We need the seal between a lock's plastic base and a cabinet door, for IP54. Measure from the spindle axis, x along the lock. The base has a seat 1 mm deep, from x = −134.4 to 62.4 and 30.8 mm wide, corner radius 1.5. Four round spigots, 8 mm across, come through the seat at x = −115, −34, −21 and 51 and bear on the door, so the gap is always the seat's depth. The base also has a 14.2 mm bore at x = 0 for the turning spindle, and two 6.4 mm screw wells at x = −125 and 41.5. All lie on the centre line. The seal must stay on the lock when it is taken off the door. Expect dust and splashes. Quantity: 60,000 a year.

The gap is fixed at 1 mm, so thickness sets the squeeze. Closed-cell EPDM foam 1.5 mm thick is pressed by a third all round, and closed cells do not soak up splashes. The shape is flat, so it is cut from sheet on a steel-rule die.

The outline is 196 × 30 mm, 0.4 mm inside the seat on each side, so it drops in without buckling. The four spigot holes are 7.6 mm: the foam grips the 8 mm spigots, which seals round them and keeps the gasket on the lock when it leaves the door. The spindle hole is 15.2 mm, 0.5 mm back from the bore's edge, so the foam stays off the turning spindle. The holes over the screw wells match them at 6.4 mm. The narrowest web between holes is 2.5 mm.

The model, in FreeCAD:

```python
"""Gasket. Closed-cell EPDM foam at its free thickness; its holes grip the housing's spigots."""

import FreeCAD as App
import Part
from FreeCAD import Vector

BASE_X = (-136, 64)
BASE_W = 34
CASE_SCREWS, DOOR_SCREWS = [(-34, 0), (-21, 0)], [(-115, 0), (51, 0)]  # places of the four spigots; an M5 screw runs into each from behind the door
SPIGOT_D = 8
SCREWS = CASE_SCREWS + DOOR_SCREWS
BASE_SCREWS = [(-125, 0), (41.5, 0)]
WELL_D = 6.4
GASKET_T = 1.5
GASKET_INSET = 2
COLLAR_BORE = 14.2
GASKET_HOLES = [(COLLAR_BORE + 1, (0, 0)), *[(SPIGOT_D - 0.4, place) for place in SCREWS], *[(WELL_D, place) for place in BASE_SCREWS]]


gasket = Part.makeBox(
    BASE_X[1] - BASE_X[0] - 2 * GASKET_INSET,
    BASE_W - 2 * GASKET_INSET,
    GASKET_T,
    Vector(BASE_X[0] + GASKET_INSET, -BASE_W / 2 + GASKET_INSET, 0),
)
upright = [e for e in gasket.Edges if e.BoundBox.ZLength > GASKET_T / 2]
gasket = gasket.makeFillet(1.5, upright)
for d, place in GASKET_HOLES:
    gasket = gasket.cut(Part.makeCylinder(d / 2, GASKET_T, Vector(*place, 0)))

result = gasket
Part.show(result)
```
